Design the cross wall inside the robot's hull, with an open bay ahead of it and electronics behind. Datum: centre plane x = 0, ground z = 0.

It stands on the floor at z 85, between hull sides at x ±130 that widen to ±143 above z 254. The cover over it has its underside at z 396 in the middle and 377 at x ±125, and its sides at ±145.

M4 screws hold two drivers at (±10, 128) and (±118, 128), a computer at (28, 262) and (124, 262), and a tray at (±100, 180). A circuit board stands on M3 studs at x −112 and −12, z 250 and 310. Leads need 24 mm grommets at (0, 101), (0, 150), (−60, 212), (50, 196) and 18 mm bushes at (±118, 338).

Lift lugs at x ±13, z 200 together bring 1.5 kN forward or 2.2 kN rearward. Salty damp; 3,000 a year.

The lift load decides the plate. Take a strip 150 mm high and 4 mm thick, less one 24 mm lead hole, spanning 260 mm between the hull sides. Its section modulus is 126 × 4² / 6 = 336 mm³.

With welded edges the 2.2 kN gives 2,200 × 260 / 8 = 72 N m, or 213 MPa. Mild steel, at 235 MPa, would leave only a tenth for harder knocks; S355 leaves two thirds.

Four millimetres also takes M4 and M3 threads directly, so no nuts are needed behind the electronics. The plate stays flat: laser-cut, the threaded holes drilled, welded in and powder coated.

The outline follows the hull sides up to z 292. Above that it draws in and curves under the cover to a top at z 389, which leaves 7 mm in the middle.

The part in build123d (millimetres):

```python
"""Bulkhead."""

import math
from build123d import *

SIDES = (1, -1)  # right, left
HULL_X = 130
HULL_TOP_Z = 292
FLOOR_Z = 85
BULKHEAD_Y = -151
BULKHEAD_T = 4
BULKHEAD = [(HULL_X, FLOOR_Z), (HULL_X, 234), (143, 254), (143, HULL_TOP_Z), (141, 355, 10), (125, 372, 40), (60, 389, 200)]
BAY_WALL_SCREWS = [(-100, 180), (100, 180)]
DRIVER, DRIVERS_AT = (96, 60, 32), [(64, 128), (-64, 128)]
COMPUTER, COMPUTER_AT = (84, 84, 40), (76, 262)
EAR = 6
BOARD_HOLES = (100, 60)
MAIN_BOARD_AT = (-62, 280)
BULKHEAD_WAYS = [(0, 101), (0, 150), (-60, 212), (50, 196)]  # motor leads, sensor leads, head lead, actuator lead
WAY_D = 24
LOOM_WAYS, LOOM_WAY_D = [(118, 338), (-118, 338)], 18  # leads of the pods and light strips
ADD = Mode.ADD
CUT = Mode.SUBTRACT
WAY = {"x": Vector(1, 0, 0), "y": Vector(0, 1, 0), "z": Vector(0, 0, 1)}


def tan(degrees):
    return math.tan(math.radians(degrees))


def spot(axis, level, p):
    return Vector(*{"x": (level, p[0], p[1]), "y": (p[0], level, p[1]), "z": (p[0], p[1], level)}[axis])


def rect(u0, u1, v0, v1, r=0):
    return [(u0, v0, r), (u1, v0, r), (u1, v1, r), (u0, v1, r)]


def centred(w, h, r=0, about=(0, 0)):
    return rect(about[0] - w / 2, about[0] + w / 2, about[1] - h / 2, about[1] + h / 2, r)


def flipped(corners, side=-1):
    return [(side * p[0], *p[1:]) for p in corners]


def whole(half):
    return [*half, *flipped(half)[::-1]]


def bends_of(corners):
    """Each corner with the directions in and out, the angle turned there, and its radius."""
    points = [Vector(*p[:2]) for p in corners]
    for k, p in enumerate(points):
        a, b = (p - points[k - 1]).normalized(), (points[(k + 1) % len(points)] - p).normalized()
        yield p, a, b, math.atan2(a.cross(b).Z, a.dot(b)), corners[k][2] if len(corners[k]) > 2 else 0


def inset(corners, by):
    """The outline moved inward."""
    hand = math.copysign(1, sum(turn for *_, turn, _ in bends_of(corners)))
    out = []
    for p, a, b, turn, r in bends_of(corners):
        q = p + Vector(-a.Y - b.Y, a.X + b.X) * (hand * by / (1 + a.dot(b)))
        out.append((q.X, q.Y, r and max(r - by * math.copysign(1, turn * hand), 0.4)))
    return out


def outline(axis, level, corners):
    """A sketch face from corners."""
    arcs = []
    for p, a, b, turn, r in bends_of(corners):
        reach = r * abs(math.tan(turn / 2))
        middle = p + (b - a).normalized() * (r / math.cos(turn / 2) - r) if reach else p
        arcs.append([spot(axis, level, tuple(q)) for q in (p - a * reach, middle, p + b * reach)])
    edges = []
    for arc, after in zip(arcs, arcs[1:] + arcs[:1]):
        if (arc[2] - arc[0]).length > 1e-6:
            edges.append(Edge.make_three_point_arc(*arc))
        if (after[0] - arc[2]).length > 1e-6:
            edges.append(Edge.make_line(arc[2], after[0]))
    return Face(Wire(edges))


def prism(axis, start, end, corners, draft=0):
    """An outline extruded from start to end; with draft (degrees) it narrows on the way."""
    face = outline(axis, start, corners)
    if not draft:
        return Solid.extrude(face, WAY[axis] * (end - start))
    loft = Solid.make_loft([face.outer_wire(), outline(axis, end, inset(corners, abs(end - start) * tan(draft))).outer_wire()], True)
    flat = lambda side: side.geom_type == GeomType.BSPLINE and side.is_planar
    return Solid(Shell([Face(Wire.make_polygon([edge @ 0 for edge in side.outer_wire().order_edges()])) if flat(side) else side for side in loft.faces()]))


def pad(axis, start, end, corners, draft=0, mode=ADD):
    add(prism(axis, start, end, corners, draft), mode=mode)


def rod(axis, start, end, d, at=(0, 0), draft=0):
    base, length = Plane(spot(axis, start, at), z_dir=WAY[axis] * (end - start)), abs(end - start)
    return Solid.make_cone(d / 2, d / 2 - length * tan(draft), length, base) if draft else Solid.make_cylinder(d / 2, length, base)


def boss(axis, start, end, d, spots=((0, 0),), draft=0, mode=ADD):
    add([rod(axis, start, end, d, p, draft) for p in spots], mode=mode)


def holes(axis, start, end, d, spots=((0, 0),), draft=0):
    boss(axis, start, end, d, spots, draft, CUT)


def ears(size, about=(0, 0)):
    return [(about[0] + s * (size[0] / 2 + EAR), about[1]) for s in SIDES]


CASES_ON_BULKHEAD = [*ears(DRIVER, DRIVERS_AT[0]), *ears(DRIVER, DRIVERS_AT[1]), *ears(COMPUTER, COMPUTER_AT)]


def board_holes(about=(0, 0)):
    return [p[:2] for p in centred(*BOARD_HOLES, about=about)]


through = ("y", BULKHEAD_Y, BULKHEAD_Y + BULKHEAD_T)
with BuildPart() as bulkhead:
    pad(*through, whole(BULKHEAD))
    holes(*through, WAY_D, BULKHEAD_WAYS)
    holes(*through, LOOM_WAY_D, LOOM_WAYS)
    holes(*through, 4, CASES_ON_BULKHEAD + BAY_WALL_SCREWS)
    holes(*through, 3, board_holes(MAIN_BOARD_AT))

result = bulkhead.part
```
